- Three of these under a cassette's base find the pins of a load port; on a bench they are its feet.
- Pin: steel, domed, 12 mm across, 13 mm high. It must meet a 90° groove with its apex 14.5 mm above the pin's foot, and be caught when 10 mm off to the side.
- Base underside: 17.5 mm above the pin's foot when docked. Its keyway, 41 × 10 mm with round ends and 2.3 mm deep, lies along the groove.
- The pin sits 7 or 10 mm outward of the keyway's centre. The groove must reach at least 21 mm inward of that centre.
- Base threads: M4 through 6 mm, on a 44 × 40 mm grid, the 44 along the groove. Screws mustn't show above the base.
- Load: up to 51 N on one pin.
- Must drain static and survive drying at 60 °C.
- 900 a year.

Steel pins rub here at every docking and static must pass, so I use dissipative PEEK, milled from 20 mm plate. An anodised block would insulate until its coat wore through.

The body is 58 × 54 × 15 mm, which leaves its underside 2.5 mm above the pin's foot. A groove 12 mm deep then has its apex at 14.5 mm. Its mouth is 24 mm wide and takes a pin 10 mm off, whose crest is then still 2 mm inside the edge. A 90° cutter finishes the flanks, and a 3 mm relief clears the apex. The groove is open at both ends and runs 29 mm each way from the centre.

A key on the back, 9.95 mm wide and 2 mm high, sets direction and sideways place with 0.05 mm of play, so the screws only clamp. The screw seats are 9.6 mm deep and leave 5.4 mm of plastic under a washer. An M4 × 12 then ends 12 − 0.8 − 5.4 = 5.8 mm into the 6 mm base.

The part in build123d (millimetres):

```python
"""Locating block. The groove runs along x and opens downward; z = 0 is the underside, 2.5 above the docked pin's foot."""

from build123d import *

FIRST_SHELF = 16.7
BASE_Z = 1.5
BLOCK_L, BLOCK_W, BLOCK_R = 58, 54, 7
VEE_DEPTH, RELIEF_W, RELIEF_DEPTH = 12, 3, 12.5  # the mouth catches a pin that is 10 off
VEE_APEX, FIRST_SLOT = 14.5, 32.7
LIFT = FIRST_SLOT - FIRST_SHELF - (VEE_APEX - VEE_DEPTH)  # of the side plates: the cassette stands on its three blocks
BLOCK_H = LIFT + BASE_Z
KEY_L, KEY_W, KEY_H = 40, 10, 2  # a key over each groove sets its place and direction in the base
KEY_PLAY = 0.05
BLOCK_SCREW_GRID = (44, 40)
BLOCK_SEAT_D, BLOCK_SEAT = 10, 9.6  # counterbores for head and washer: the screws end 0.2 under the top of the base
CLEARANCE = {3: 3.4, 4: 4.5, 5: 5.5}


def corners(grid):
    return [(sx * grid[0] / 2, sy * grid[1] / 2) for sx, sy in ((-1, -1), (1, -1), (1, 1), (-1, 1))]


with BuildPart() as block:
    with BuildSketch():
        RectangleRounded(BLOCK_L, BLOCK_W, BLOCK_R)
    extrude(amount=BLOCK_H)
    with BuildSketch(Plane.XY.offset(BLOCK_H)):
        SlotOverall(KEY_L, KEY_W - KEY_PLAY)
    extrude(amount=KEY_H)
    with BuildSketch(Plane.YZ):
        RegularPolygon(VEE_DEPTH, 4)
        Rectangle(RELIEF_W, 2 * RELIEF_DEPTH)
    extrude(amount=BLOCK_L / 2, both=True, mode=Mode.SUBTRACT)
    with Locations(Rot(180, 0, 0)), Locations(corners(BLOCK_SCREW_GRID)):
        CounterBoreHole(CLEARANCE[4] / 2, BLOCK_SEAT_D / 2, BLOCK_SEAT)

result = block.part
```
